Where an aircraft's nose leg leaves the belly, a collar must cover the joint and smooth the air round it. Take the leg's upright axis as datum. The leg is a 19.05 mm tube that passes a 20.25 mm hole in the belly and must stay free to flex 0.6 mm to any side. It is held from 17 mm above the belly upwards. Below the belly it wears a glued-on streamlined sleeve, 46 mm long and 25 mm wide, whose top follows the belly 3.2 mm below it. The belly is curved across and rises about 5.5 mm over the 70 mm towards the nose. An aerial's base begins 81 mm behind the axis. The collar carries only air loads, in rain and sun; 60 are needed a year.

The collar has to follow a belly that curves both ways, and 60 a year don't justify a mould. Powder-printed PA12 gives that surface directly, and black paint protects it.

It is an ellipse, 140 × 36 mm and about 1 mm thick, bonded to the belly, which stiffens it. The width leaves 5.5 mm showing on each side of the sleeve. The length gives a broad bond fore and aft, and its rear edge ends 66 mm behind the leg, clear of the aerial.

The ellipse's middle is 4 mm ahead of the leg. The hole stays on the leg's axis and is 21 mm wide, which leaves 1 mm round the tube and is still covered by the 25 mm wide sleeve. The belly's 20.25 mm would be too tight here. It leaves 0.6 mm round the tube, but at the collar's underside, 18 mm below the tube's hold, a flex of 0.6 mm at the belly has grown to between 0.64 and 0.67 mm, so the tube would press on the collar. The 1 mm thickness leaves 2.2 mm to the sleeve's top. The same flex tilts the sleeve's top by 2 to 5° and lifts its front or rear end, 23 mm from the axis, by 0.8 to 1.9 mm, so it would press on a 3 mm collar, which leaves only about 0.2 mm.

CAD program (build123d, mm):

```python
"""Nose leg shoe. x runs forward from the wing's leading edge and z up from the feet; the leg's axis stands at x = 671, y = 0."""

import math
from bisect import bisect
from build123d import *

SEAM = 0.08  # gap for the glue between the collar and the belly
SEAM_Z = 322
DRAFT = 1.5
POD = [(x, w, z0, mid, z1, 2.5, 3.2) for x, w, z0, mid, z1 in (
    (830, 2, 270, 272, 274), (824, 11, 262, 273, 283), (805, 22, 254, 275, 296), (770, 35, 246, 281, 312),
    (720, 49, 239, 292, 332), (650, 64, 235, 310, 354), (560, 78, 233, SEAM_Z, 377), (450, 89, 232, SEAM_Z, 399),
    (300, 97, 231, SEAM_Z, 422), (150, 100, 230, SEAM_Z, 438), (0, 100, 228, SEAM_Z, 447), (-100, 100, 227, SEAM_Z, 449),
    (-200, 99, 226, SEAM_Z, 446), (-350, 94, 230, SEAM_Z, 432), (-430, 89, 238, SEAM_Z, 422), (-520, 78, 253, 328, 409),
    (-600, 65, 272, 336, 396), (-650, 53, 290, 342, 388), (-672, 42, 303, 344, 382))]
NOSE_LEG_X = 671
SHOE = (140, 36, 1)  # length, width, thickness; so thin that the leg's sleeve can tilt under it
SHOE_HOLE = 21  # the 19.05 mm tube flexes in it without touching
CUT = Mode.SUBTRACT


def row_at(rows, x):
    """The row at x, on curves that pass through the given rows and never overshoot them."""
    rows = sorted(rows)
    k = min(max(bisect([r[0] for r in rows], x) - 1, 0), len(rows) - 2)

    def slope(i, j):
        rates = [(b[j] - a[j]) / (b[0] - a[0]) for a, b in zip(rows, rows[1:])][max(i - 1, 0):i + 1]
        p, q = rates[0], rates[-1]
        return 2 * p * q / (p + q) if p * q > 0 else 0

    h = rows[k + 1][0] - rows[k][0]
    t = (x - rows[k][0]) / h
    return [(1 + 2 * t) * (1 - t) ** 2 * rows[k][j] + t * (1 - t) ** 2 * h * slope(k, j)
            + t * t * (3 - 2 * t) * rows[k + 1][j] + t * t * (t - 1) * h * slope(k + 1, j) for j in range(1, len(rows[0]))]


def hull_arch(rows, x, side, inset=0.0, count=20):
    """Points over the top (side 1) or under the bottom (-1) of a hull, from port to starboard, inset from its surface."""
    lean = math.tan(math.radians(DRAFT)) if rows is POD else 0
    here, ahead, behind = (row_at(rows, x + step) for step in (0, 0.5, -0.5))

    def spot(row, turn):
        w, z0, mid, z1, above, below = row
        n, high = (above, z1 - mid) if side > 0 else (below, z0 - mid)
        c, s = math.cos(turn), math.sin(turn)
        r = (abs(c) ** n + abs(s) ** n) ** (-1 / n)
        return Vector(0, (w - lean * abs(high) * r * s) * r * c, mid + high * r * s)

    points = []
    for k in range(count + 1):
        turn = math.pi * k / count
        p = spot(here, turn)
        along = (spot(here, turn + 1e-3) - spot(here, turn - 1e-3)).normalized()
        out = Vector(0, side * along.Z, -side * along.Y)
        q = p - out * inset * math.hypot(1, (spot(ahead, turn) - spot(behind, turn)).dot(out))
        points.append(Vector(x, q.Y, p.Z if k in (0, count) else q.Z))
    return points


def stations(x0, x1, count=20):
    return [x0 + (x1 - x0) * (k / count + (1 - math.cos(math.pi * k / count)) / 2) / 2 for k in range(count + 1)]


def hull_wire(rows, x, inset=0.0):
    ring = hull_arch(rows, x, 1, inset) + hull_arch(rows, x, -1, inset)[-2:0:-1]
    return Wire([Edge.make_spline(ring[3:] + ring[:3], periodic=True, parameters=list(range(len(ring) + 1)))])


def hull(rows, x0, x1, inset=0.0, count=16):
    return Solid.make_loft([hull_wire(rows, x, inset) for x in stations(x0, x1, count)])


with BuildPart() as part:
    with BuildSketch(Plane((NOSE_LEG_X + 4, 0, 215))):
        Ellipse(SHOE[0] / 2, SHOE[1] / 2)
        with Locations((-4, 0)):
            Circle(SHOE_HOLE / 2, mode=CUT)
    extrude(amount=40)
    add(hull(POD, 595, 755, -SHOE[2], 8), mode=Mode.INTERSECT)
    add(hull(POD, 595, 755, -SEAM, 8), mode=CUT)

result = part.part
```
